- Carries the thrust of one air piston to the end plate. No magnet sits on this rod.
- Datum: the end at the plate, z = 0.
- Plate: groove 5 mm wide and 0.8 mm deep, which must stop the rod from turning. An M3 screw reaches 7 mm into the rod.
- An aluminium bearing and a seal for a 6 mm rod travel over z = 11.1 to 57.8. They are fitted from the piston's end.
- A TPU bumper, bore 5.74 mm and 1.5 mm thick, follows them from that end, lies at z = 57.8 to 59.3 and grips the rod. It meets the bearing at full stroke.
- A spacer, bore 4.2 mm (4.6 mm at its mouth) and 5 mm long, bears on the rod at z = 59.3. The piston follows: 4.2 mm pilot bore 3.3 mm deep, then M4 to 8 mm from its front.
- At 1 MPa: 78.5 N push, 50 N pull.
- Unoiled air, grease only.
- Needed: 20,000 a year.

A greased seal and an aluminium bearing ask for a hard, smooth surface. The rod is C45, turned, ground to 5.94 mm and hard chromed to about 5.98.

The shoulder at 59.3 mm takes the push. Its bearing ring, 5.34 over 4.6 mm, carries 78.5 / 5.8 = 13.5 MPa, besides the tightening force. The lead-in before it, 0.5 mm long, lets the seal slide on from the tail, and leaves the bumper 1 mm of full diameter to grip.

A 4.17 mm pilot, 7 mm long, passes through the spacer and 2 mm into the piston. It centres both, so the M4 thread only has to pull: 50 N on 8.8 mm² is 5.7 MPa. The whole rod is 72.6 mm long.

At the plate's end, two flats 4.94 mm apart and 3 mm long fit the groove and take a 5 mm spanner. The end is turned down to 5.8 mm over 3.8 mm. Its M3 thread is 8 mm deep, for the screw's 7.

The model, in build123d:

```python
"""Rod A."""

import math
from build123d import *

STROKE = 30
PITCH = {2.5: 0.45, 3: 0.5, 4: 0.7, 5: 0.8}  # ISO metric coarse threads
POINT = 140  # tip of a carbide drill
LEAD = 0.3
SMALL_EDGE = 0.2
SEAL_LEAD_ANGLE = 30  # lead-in where a seal passes
SEAL_LEAD_L = LEAD / math.tan(math.radians(SEAL_LEAD_ANGLE))
PLAY = 0.06  # off the shaft of a close fit, before its coat
PLATE_GAP = 7  # from the body, retracted
PLATE_GROOVE_W, PLATE_GROOVE_DEEP = 5, 0.8  # keys the rods by their flats
SCREW_M = 3
COVER_END = 20  # behind the body's front face
FRONT_BUMPER_T = 1.5
PISTON_M = 4
PILOT_D = 4.2
HOLDER_L = 5
ROD_D = 6
ROD_GROUND = ROD_D - PLAY  # 6 f7 with its 20 um of hard chrome
ROD_FLATS, ROD_FLAT_L = PLATE_GROOVE_W - PLAY, 3  # for a 5 mm spanner
ROD_END_D, ROD_END_L = 5.8, 3.8  # turned down behind the plate
ROD_SHOULDER = PLATE_GROOVE_DEEP + PLATE_GAP + COVER_END + STROKE + FRONT_BUMPER_T
ROD_TAIL = 13.3
ROD_TAIL_CHAMFER = 0.5
ROD_PILOT_D, ROD_PILOT_L = PILOT_D - 0.03, HOLDER_L + 2
ROD_L = ROD_SHOULDER + ROD_TAIL
ROD_THREAD, ROD_DEEP = 8, 9.5


def half_section(*points):
    """The half section of a round shape about z, through (diameter, z) points."""
    with BuildSketch(Plane.XZ) as section:
        with BuildLine():
            Polyline(*[(d / 2, z) for d, z in points], close=True)
        make_face()
    return section.sketch


def rims(builder, *circles):
    """The round edges about z with these (diameter, z)."""
    return [e for e in builder.edges().filter_by(GeomType.CIRCLE)
            if any(abs(2 * e.radius - d) < 1e-4 and abs(e.arc_center.Z - z) < 1e-4 for d, z in circles)]


def tap_drill(m):
    return round(m - PITCH[m], 2)


def point_length(d, angle=POINT):
    return d / 2 / math.tan(math.radians(angle / 2))


def tapped_hole(m, thread, deep, angle=POINT):
    """A countersunk tapped hole that runs from z = 0 toward +z."""
    core = tap_drill(m)
    with BuildPart() as hole:
        revolve(half_section((0, 0), (m + LEAD, 0), (m, LEAD / 2), (m, thread), (core, thread), (core, deep),
                             (0, deep + point_length(core, angle))), Axis.Z)
    return hole.part


pilot_end = ROD_SHOULDER + ROD_PILOT_L
with BuildPart() as rod:
    revolve(half_section((0, 0), (ROD_END_D, 0), (ROD_END_D, ROD_END_L), (ROD_GROUND, ROD_END_L + (ROD_GROUND - ROD_END_D) / 2),
                         (ROD_GROUND, ROD_SHOULDER - SEAL_LEAD_L), (ROD_GROUND - 2 * LEAD, ROD_SHOULDER), (ROD_PILOT_D, ROD_SHOULDER),
                         (ROD_PILOT_D, pilot_end), (PISTON_M, pilot_end + SMALL_EDGE), (PISTON_M, ROD_L), (0, ROD_L)), Axis.Z)
    chamfer(rims(rod, (ROD_END_D, 0)), LEAD)
    chamfer(rims(rod, (PISTON_M, ROD_L)), ROD_TAIL_CHAMFER)
    with Locations(*[(side * (ROD_FLATS + ROD_D) / 2, 0, 0) for side in (-1, 1)]):
        Box(ROD_D, ROD_D, 2 * ROD_FLAT_L, mode=Mode.SUBTRACT)
    add(tapped_hole(SCREW_M, ROD_THREAD, ROD_DEEP), mode=Mode.SUBTRACT)

result = rod.part
```
